This cover closes the back of a robotic hand's palm over its motors and wiring. Datum: x toward the thumb, y toward the back, z up from the bench; the wrist's axis is x = y = 0.

- Seats on four frame posts with M2 threads, faces at y = 10, at (x, z) = (-25, 90), (22.8, 88), (-30.3, 127.3), (31, 130).
- Meets the front shells at the plane y = 1.3, flush with their outline: x from -29.2 to 28.9 at z = 75, -46 to 40.6 at z = 120, -40.8 to 40.2 at z = 163.
- Below: wrist ring top at z = 72, inside a collar of 60.8 mm bore that ends at z = 73. Six radial M2 screws hold the ring in the collar.
- Motors inside reach y = 21, and one 21.7 at z = 107. The little finger's motor swings sideways with its finger; its lower end comes down to z = 130.7 near x = -30, y = 15. Outer limit y = 32.
- Four fingers leave at the top; knuckle axes at z = 179 (little), 184, 189, 184.
- Load: the hand lying on its back with 4 kg in the palm, about 50 N.
- Indoors, visible, removable for service. 2,000 a year.

The shell must clear the motors, match two neighbours' outline and come off with simple tools. Die-cast A380 suits 2,000 a year and lets the screws clamp metal on metal.

The wall is 1.5 mm. At z = 163 its inside lies near y = 23.5, about 2.5 mm behind the motors. The die opens along y, so the edges close in by 0.7° from the parting.

Four bosses reach in to the posts at y = 10, three of 6.4 mm and one of 5.8 mm. Each ends in a 1.5 mm floor with a 2.2 mm hole, at the bottom of a 4.2 mm pocket that hides a 3.8 mm M2 head. An M2 × 6 screw then has 4.5 mm in the post.

The boss at (-30.3, 127.3) is the slimmer one, because the little finger's motor swings past it. At 6.4 mm it would leave the motor only 0.13 mm, which the screws' play of 0.1 mm and the casting's tolerance can use up. At 5.8 mm it clears the motor by 0.4 mm and keeps a 0.8 mm wall round its pocket.

The front edge stops 0.125 mm short of the parting plane, half of a 0.25 mm seam. The foot is at z = 72.25: clear of the wrist ring, yet inside the collar's rim by 0.75 mm at the parting and 0.4 mm at the back, so no gap shows. The rim also keeps the shell from being drawn straight back. For service the hand is unplugged, freed of the six collar screws and lifted out of the collar; then the shell's own four screws release it. The top edge steps from z = 170.7 to 187, following the knuckles.

The part in CadQuery (millimetres):

```python
"""Back shell."""

import math
import cadquery as cq

DRAFT = 0.7  # degrees, on castings
LEAN = math.tan(math.radians(DRAFT))
CLEAR = {1.6: 1.8, 2: 2.2, 2.5: 2.7, 3: 3.4, 4: 4.5, 6: 6.6}
PALM_ROWS = ((70, -28.6, 28.6, -28.4, 28.6, 2, 2, 1), (75, -29.2, 28.9, -27.9, 28.5, 2, 2, 1), (83, -34, 32, -24.6, 28, 2.3, 2.1, 1), (92, -39, 35.8, -22.2, 27.5, 2.6, 2.3, 1),
             (105, -43.8, 39, -21.6, 27.2, 3, 2.6, 1), (120, -46, 40.6, -21.2, 26.6, 3.1, 3, 1), (135, -45.3, 40.8, -21.4, 26.2, 3.2, 3.7, 1), (150, -42.8, 40.4, -20.6, 25.6, 3.5, 4.3, 1),
             (163, -40.8, 40.2, -17.4, 25, 4.4, 5.6, 1), (174, -40, 40, -13.6, 24.4, 6, 6.9, 1), (190, -39.6, 39.6, -12.4, 24, 6.5, 7, 1))
SHELL_WALL, SHELL_PARTING, SHELL_SEAM, SHELL_FOOT = 1.5, 1.3, 0.25, 72.25
BACK_EDGE = [(-50, 170.7), (-30.5, 170.7, 2), (-25, 179, 4), (-10, 184, 20), (10, 187, 20), (24, 183.5, 4), (30, 176.8, 2), (50, 176.8)]  # x, z, radius
POST_END = 10
BACK_SCREWS = [(-25, 90), (22.8, 88), (-30.3, 127.3), (31, 130)]
BOSS_D = 6.4
BACK_BOSSES = [BOSS_D, BOSS_D, 5.8, BOSS_D]  # the little finger's motor swings past the third


def outline(corners):
    """A sketch from corners (u, v) or (u, v, radius)."""
    points = [c[:2] for c in corners]
    sketch = cq.Sketch().polygon([*points, points[0]])
    for u, v, r in [c for c in corners if len(c) > 2]:
        sketch = sketch.vertices(cq.selectors.NearestToPointSelector((u, v, 0))).fillet(r).reset()
    return sketch


def post(x, y, z, d, length, angle):
    """A round boss or cored hole along +y that widens from its root."""
    return cq.Solid.makeCone(d / 2, d / 2 + length * math.tan(math.radians(angle)), length, cq.Vector(x, y, z), cq.Vector(0, 1, 0))


def section(z, x0, x1, y0, y1, n, mid):
    """A full oval at height z, widest at y = mid, from where both halves lean in. n: (front, back), 2 an ellipse, 6 nearly square."""
    x, half, edges = (x0 + x1) / 2, (x1 - x0) / 2, []
    for deep, power in zip((y0 - mid, y1 - mid), n):
        lean = min(2 * LEAN * abs(deep), 0.6 * half)
        turns = [k * math.pi / 400 for k in range(401)]
        rise = [abs(math.sin(t)) ** (2 / power) if 0 < k < 400 else 0 for k, t in enumerate(turns)]
        fine = [cq.Vector(x + (half - lean * r) * math.copysign(abs(math.cos(t)) ** (2 / power), math.cos(t)), mid + deep * r, z) for t, r in zip(turns, rise)]
        run = [0]
        for a, b in zip(fine, fine[1:]):
            run.append(run[-1] + (b - a).Length)
        points = [fine[0]]
        for k in range(1, 14):
            s = run[-1] * k / 14
            i = sum(r <= s for r in run) - 1
            points.append(fine[i] + (fine[i + 1] - fine[i]) * ((s - run[i]) / (run[i + 1] - run[i])))
        points.append(fine[-1])
        ways = [cq.Vector(-2 * lean, way * deep, 0).normalized() * (run[-1] / 14) for way in (1, -1)]
        edges.append(cq.Edge.makeSpline(points, tangents=ways, parameters=list(range(15)), scale=False))
    return cq.Wire.assembleEdges(edges)


def even(rows, count):
    """Rows at even steps, on curves that pass through the given ones without overshoot."""
    steps = [math.hypot(b[0] - a[0], max(abs(v - u) for u, v in zip(a[1:5], b[1:5]))) for a, b in zip(rows, rows[1:])]
    rates = [[(v - u) / h for u, v in zip(a, b)] for a, b, h in zip(rows, rows[1:], steps)]
    slopes = [rates[0], *([2 * p * q / (p + q) if p * q > 0 else 0 for p, q in zip(a, b)] for a, b in zip(rates, rates[1:])), rates[-1]]
    out = []
    for i in range(count):
        s, k = i * sum(steps) / (count - 1), 0
        while k < len(steps) - 1 and s > steps[k]:
            s, k = s - steps[k], k + 1
        t, h = s / steps[k], steps[k]
        out.append([(1 + 2 * t) * (1 - t) ** 2 * a + t * (1 - t) ** 2 * h * p + t * t * (3 - 2 * t) * b + t * t * (t - 1) * h * q for a, b, p, q in zip(rows[k], rows[k + 1], slopes[k], slopes[k + 1])])
    return out


def skin(rows, wall=0, count=16):
    """A smooth solid along z through rows (z, x0, x1, y0, y1, front fullness, back fullness, widest line); with a wall, the room inside it."""
    rows = even(rows, count)
    near = [(rows[max(k - 1, 0)], rows[min(k + 1, count - 1)]) for k in range(count)]
    wires = []
    for row, (a, b) in zip(rows, near):
        sizes = [row[i] + wall * min(math.hypot(1, (b[i] - a[i]) / (b[0] - a[0])), 1.7) * (1 if i % 2 else -1) for i in range(1, 5)]
        wires.append(section(row[0], *sizes, row[5:7], row[7]))
    return cq.Workplane(obj=cq.Solid.makeLoft(wires))


def palm_skin(wall=0):
    return skin(PALM_ROWS, wall, 20)


def shell_zone(low, high):
    """The slice of the palm between two edges, behind the parting; they close in from there, for draft."""
    near, reach = SHELL_PARTING + SHELL_SEAM / 2, 34
    root, end = [outline([(-50, low + d), (50, low + d), *[(x, z - d, *r) for x, z, *r in high[::-1]]]) for d in (0, reach * LEAN)]
    return (
        cq.Workplane("XZ", origin=(0, near, 0))
        .placeSketch(root, end.moved(cq.Location(cq.Vector(0, 0, -reach))))
        .loft(ruled=True)
    )


outside = palm_skin().intersect(shell_zone(SHELL_FOOT, BACK_EDGE))
room = palm_skin(SHELL_WALL)
for (x, z), d in zip(BACK_SCREWS, BACK_BOSSES):
    outside = outside.cut(cq.Workplane(obj=post(x, POST_END + 1.5, z, 4.2, 25, 1.2)))
    room = room.cut(cq.Workplane(obj=post(x, POST_END, z, d, 20, 1.2)))

holes = (
    cq.Workplane("XZ", origin=(0, POST_END + 1.5, 0))
    .pushPoints(BACK_SCREWS)
    .circle(CLEAR[2] / 2)
    .extrude(2)
)

result = outside.cut(room).cut(holes)
```
